In a bottle gripper a cup slides on a hollow stem. We need the part that stops it at the bottom and lets air through into the cup. Datum: the stem's lower end face, on its axis.

The stem has an M10 thread there, 16 mm deep, and a 14 mm face. The cup's bore is 16 mm and slides on the stem. At the datum it steps out to 20 mm, and this ledge comes to rest on your part. The 20 mm bore goes on for 20 mm below. When the cup lands on a bottle it rides up the stem by as much as 54 mm, and the removable plug that closes it further down then comes to 7.6 mm below the datum. A tool can reach in only from below, along the axis.

The ledge pulls with up to 100 N when a bottle jams. Damp air at 2 bar comes through a fitting of 2.5 mm bore, and your part must not throttle it further. A gripper has 48, so count on 9,600 a year.

One hollow screw does all three jobs: stop, air passage and something to turn. It is turned from 19.05 mm stainless 304 bar, as the air is damp.

The head keeps the bar's diameter. It clears the 20 mm bore by about 0.5 mm a side and reaches 1.5 mm under the cup's ledge. On that ring, 84 mm², 100 N gives 1.2 MPa, which a plastic cup bears well. The head is 6 mm high, which leaves 1.6 mm to the plug when the cup is right up.

A 4 mm hexagon is broached right through. It takes the key from below and is the air's way too. Its 14 mm² is nearly three times the fitting's bore. Next to the head the shank is relieved to 8 mm over 3 mm, so that the head seats flat on the stem. Even there 36 mm² of steel is left round the hexagon, for under 3 MPa. Then come 11 mm of M10 thread, within the 16 available.

The model, in build123d:

```python
"""Cup screw."""

import math
from typing import NamedTuple
from build123d import *

FRONT = (1, 0, 0)
FAR = (0, 1, 0)
UP = (0, 0, 1)
ORIGIN = (0, 0, 0)
BOTH = (-1, 1)
LEAD_IN = 0.8  # chamfer on seats and spigots


class Seat(NamedTuple):
    """A bore that stands on its floor at `at`. rough: its diameter as cast; spigot: the diameter of a boss left in it."""
    name: str
    up: tuple
    at: tuple
    d: float
    height: float
    rough: float = 0
    fit: bool = False
    spigot: float = 0


class Chamfer(NamedTuple):
    """A lead-in at the other mouth of a bore."""
    name: str
    up: tuple
    at: tuple
    d: float


class Flat(NamedTuple):
    """A face milled over length x width about `at`, with the face mill's radius in its corners."""
    name: str
    up: tuple
    at: tuple
    length: float
    width: float
    height: float


class Slot(NamedTuple):
    """A slot with round ends; at: the middle of its floor."""
    name: str
    up: tuple
    at: tuple
    length: float
    width: float
    height: float


FACE_MILL_R = 40


def plane(at, up):
    return Plane(at, x_dir=UP if up[0] and up[1] else FAR if up[0] else FRONT, z_dir=up)


def facing(at, up, turn=0):
    return plane(at, up).location * Rot(0, 0, turn)


def polar(r, angle, about=(0, 0)):
    return about[0] + r * math.cos(math.radians(angle)), about[1] + r * math.sin(math.radians(angle))


def mouths(frame, *groups, lift=0):
    """The places of the screws, pins or plugs in these holes."""
    return [frame * facing(at, holes.up) * Pos(0, 0, lift) for holes in groups for at in holes.at]


def tangents(circles):
    """The straight stretches of an outline that runs anticlockwise round circles (x, y, r); a negative r is a hollow."""
    lines = []
    for (x0, y0, r0), (x1, y1, r1) in zip(circles, circles[1:] + circles[:1]):
        normal = math.degrees(math.atan2(y1 - y0, x1 - x0) - math.acos((r0 - r1) / math.hypot(x1 - x0, y1 - y0)))
        lines.append((polar(r0, normal, (x0, y0)), polar(r1, normal, (x1, y1))))
    return lines


def oblong(x0, x1, y0, y1, r):
    return [(x0 + r, y0 + r, r), (x1 - r, y0 + r, r), (x1 - r, y1 - r, r), (x0 + r, y1 - r, r)]


def outline(circles, on=Plane.XY):
    lines = tangents(circles)
    with BuildSketch(on) as sketch:
        with BuildLine():
            for (a, b), (c, _) in zip(lines, lines[1:] + lines[:1]):
                Line(a, b)
                TangentArc(b, c, tangent=Vector(b) - Vector(a))
        make_face()
    return sketch.sketch


def profile(corners, on=Plane.XZ):
    """A polygon of corners (x, y), or (x, y, radius) where they are rounded."""
    with BuildSketch(on) as sketch:
        with BuildLine():
            Polyline(*[c[:2] for c in corners], close=True)
        make_face()
        for x, y, r in (c for c in corners if len(c) == 3):
            fillet(sketch.vertices().sort_by_distance((x, y, 0))[0], r)
    return sketch.sketch


def turned(corners, at=ORIGIN, up=UP):
    """A solid of revolution from corners (r, z)."""
    axis = plane(at, up)
    with BuildPart() as body:
        revolve(profile(corners, Plane(at, x_dir=axis.x_dir, z_dir=-axis.y_dir)), Axis(at, up))
    return body.part


def machine(*cuts):
    """Cuts faces, seats and holes from the part that is being built."""
    for cut in cuts:
        if isinstance(cut, Flat):
            patch = oblong(-cut.length / 2, cut.length / 2, -cut.width / 2, cut.width / 2, FACE_MILL_R)
            extrude(outline(patch, plane(cut.at, cut.up)), cut.height, dir=cut.up, mode=Mode.SUBTRACT)
        elif isinstance(cut, Slot):
            ends = [(s * (cut.length - cut.width) / 2, 0, cut.width / 2) for s in BOTH]
            extrude(outline(ends, plane(cut.at, cut.up)), cut.height, dir=cut.up, mode=Mode.SUBTRACT)
        elif isinstance(cut, Chamfer):
            add(turned([(0, -LEAD_IN), (cut.d / 2, -LEAD_IN), (cut.d / 2 + LEAD_IN, 0), (0, 0)], cut.at, cut.up), mode=Mode.SUBTRACT)
        elif isinstance(cut, Seat):
            r, h = cut.d / 2, cut.height
            mouth = [(r, h - LEAD_IN), (r + LEAD_IN, h)] if cut.fit else [(r, h)]
            add(turned([(cut.spigot / 2, 0), (r, 0), *mouth, (cut.spigot / 2, h)], cut.at, cut.up), mode=Mode.SUBTRACT)
        else:
            r = cut.d / 2
            head = [(0, cut.spot[1]), (cut.spot[0] / 2, cut.spot[1]), (cut.spot[0] / 2, 0)] if cut.spot else [(0, 0)]
            tip = [(cut.tap_drill / 2, -cut.depth), (cut.tap_drill / 2, -cut.drill_depth), (0, -cut.drill_depth)] if cut.kind == "tap" else [(0, -cut.depth - 0.6 * r * (cut.kind == "drilled"))]
            tool = turned([*head, (r, 0), (r, -cut.depth), *tip])
            with Locations(*mouths(Pos(), cut)):
                add(tool, mode=Mode.SUBTRACT)


def lathed(corners, *holes):
    with BuildPart() as piece:
        revolve(profile(corners), Axis.Z)
        machine(*holes)
    return piece.part


CUP_SCREW_D, CUP_SCREW_KEY, CUP_SCREW_Z = 19.05, 4, (-6, 3, 14)  # head, and both ends of the thread; the hexagon goes through, for the air
CUP_SCREW = [(CUP_SCREW_KEY / 2, CUP_SCREW_Z[0]), (CUP_SCREW_D / 2 - 1, CUP_SCREW_Z[0]), (CUP_SCREW_D / 2, CUP_SCREW_Z[0] + 1), (CUP_SCREW_D / 2, 0), (4, 0), (4, CUP_SCREW_Z[1]),
             (5, CUP_SCREW_Z[1]), (5, CUP_SCREW_Z[2] - 1), (4, CUP_SCREW_Z[2]), (CUP_SCREW_KEY / 2, CUP_SCREW_Z[2])]

with BuildPart() as screw:
    add(lathed(CUP_SCREW))
    with BuildSketch():
        RegularPolygon(CUP_SCREW_KEY / 2 + 0.02, 6, major_radius=False)
    extrude(amount=CUP_SCREW_Z[2], both=True, mode=Mode.SUBTRACT)

result = screw.part
```
